This shelf parts the base of a round indoor robot from its waist, inside a cover of 241 mm inner radius. From the axis, y backward: posts below at (±108, ±165) and wheel guides at (±122, ±45) have 7.96 mm spigots, 2.5 mm high, with M6 threads; springs round the guides push up with up to 50 N each. Like posts above at (±75, −65) and (±140, 150) carry about 30 kg.

On top go a computer (M4 from below, ±37.5 round (0, −35)), a circuit board (M3, x 0 and ±80.5, y 68.5 and 159.5), a lidar bracket (M3, (±44, −186 ±24)) whose lidar screws at (±20, −186 ±20) are driven from below, and door brackets (M3, ±5.5 beside radius 221.7, 28° each side of the back). Cables need 80 × 24 at (0, 188) and 130 × 18 at (0, 44); grommets need 20 at (128, 76) and 24 at (−60, 186). Air must rise above the wheels. 800 a year.

Everything here is a hole in a plane, so the part is a flat disc: laser-cut, then drilled and tapped in a jig. Aluminium of 4 mm weighs 1.9 kg before cutting; steel would weigh 5.5 kg.

- The thickness gives an M3 thread eight turns, so board and brackets need no nuts. It also exceeds the 2.5 mm spigots, so each M6 screw clamps the plate and not the spigot's end.
- The radius is 236 mm, 5 mm inside the cover.
- The four guide holes are reamed to 8 H7, because their positions decide whether the wheels slide freely. The post holes are drilled 8 mm in the same jig.
- Four 8 mm holes let a driver reach the lidar's screws.
- Two rounded windows of 50 × 150 mm at x = ±185 mm let air rise above the wheels and save mass.
- Pairs of 5 mm holes beside the cable ways take ties.

The model, in CadQuery:

```python
"""Middle deck."""

import cadquery as cq


def pair(x, y, centre=(0, 0)):
    return [(centre[0] - x, centre[1] + y), (centre[0] + x, centre[1] + y)]


def four(x, y, centre=(0, 0)):
    return pair(x, -y, centre) + pair(x, y, centre)


def shifted(places, centre):
    return [(centre[0] + x, centre[1] + y) for x, y in places]


CLEAR = {3: 3.4, 4: 4.5, 5: 5.5, 6: 6.6}  # clearance holes, ISO 273 medium
DECK_T = 4
POST_SEAT = 8  # jig-drilled holes that locate posts and guides
DECK_R = 236
BASE_POSTS = four(108, 165)
WAIST_POSTS = pair(75, -65) + pair(140, 150)
TRUNK_Y, TRUNK_SLOT = 188, (80, 24)  # cable way up the back
BASE_WAY_Y, BASE_WAY = 44, (130, 18)  # cable way into the base
TIE_HOLE, TIE_X, TIE_OFFSET = 5, 25, 8  # for cable ties, beside each way
GROMMET_HOLE = 20
AIR_WINDOWS, AIR_WINDOW = pair(185, 0), (50, 150, 15)  # in the middle deck
TYRE_W = 45
TRACK = 330
AXLE_SHOULDER = 3.5
CARRIER_W = 34
CARRIER_X = TRACK / 2 - TYRE_W / 2 - AXLE_SHOULDER - CARRIER_W / 2
GUIDE_Y = 45
GUIDES = four(CARRIER_X, GUIDE_Y)
LIDAR_AT = (0, -186)
LIDAR_SCREWS = four(20, 20)
DRIVER_WAY = 8
LIDAR_FOOT_HOLES = four(44, 24)
DOOR_ANGLES = (-28, 28)
DOOR_BRACKET_R = 240.7
DOOR_FOOT_HOLES = pair(5.5, -19)
DOOR_BRACKETS = [cq.Location((0, 0, 0), (0, 0, 1), a) * cq.Location((0, DOOR_BRACKET_R, 0)) for a in DOOR_ANGLES]
DOOR_FOOT_SCREWS = [(place * cq.Location((x, y, 0))).toTuple()[0][:2] for place in DOOR_BRACKETS for x, y in DOOR_FOOT_HOLES]
TRAY_DRAIN = (128, 76)
OVERFLOW_AT = (-60, 186)
PIPE_GROMMET = (24, 18.4)
COMPUTER_AT = (0, -35)
COMPUTER_SCREWS = (37.5, 37.5)
POWER_BOARD_AT = (0, 114)
POWER_BOARD_HOLES = four(80.5, 45.5) + [(0, -45.5), (0, 45.5)]
POWER_STANDOFFS = shifted(POWER_BOARD_HOLES, POWER_BOARD_AT)
MIDDLE_TAPS = [
    (3, POWER_STANDOFFS + shifted(LIDAR_FOOT_HOLES, LIDAR_AT) + DOOR_FOOT_SCREWS),
    (POST_SEAT, GUIDES + BASE_POSTS + WAIST_POSTS),
]


def tie_holes(y, way):
    return TIE_HOLE, pair(TIE_X, y + way[1] / 2 + TIE_OFFSET)


windows = (
    cq.Workplane("XY")
    .pushPoints(AIR_WINDOWS)
    .rect(*AIR_WINDOW[:2])
    .extrude(DECK_T)
    .edges("|Z")
    .fillet(AIR_WINDOW[2])
)

plate = (
    cq.Workplane("XY")
    .circle(DECK_R)
    .pushPoints([(0, TRUNK_Y)])
    .slot2D(*TRUNK_SLOT)
    .pushPoints([(0, BASE_WAY_Y)])
    .slot2D(*BASE_WAY)
    .extrude(DECK_T)
    .cut(windows)
)

# each group is a diameter and its places
holes = [
    (CLEAR[4], four(*COMPUTER_SCREWS, COMPUTER_AT)),
    (DRIVER_WAY, shifted(LIDAR_SCREWS, LIDAR_AT)),
    (GROMMET_HOLE, [TRAY_DRAIN]),
    (PIPE_GROMMET[0], [OVERFLOW_AT]),
    tie_holes(TRUNK_Y, TRUNK_SLOT),
    tie_holes(BASE_WAY_Y, BASE_WAY),
    *MIDDLE_TAPS,
]
for diameter, places in holes:
    plate = plate.faces(">Z").workplane(origin=(0, 0, DECK_T)).pushPoints(places).hole(diameter)

result = plate
```
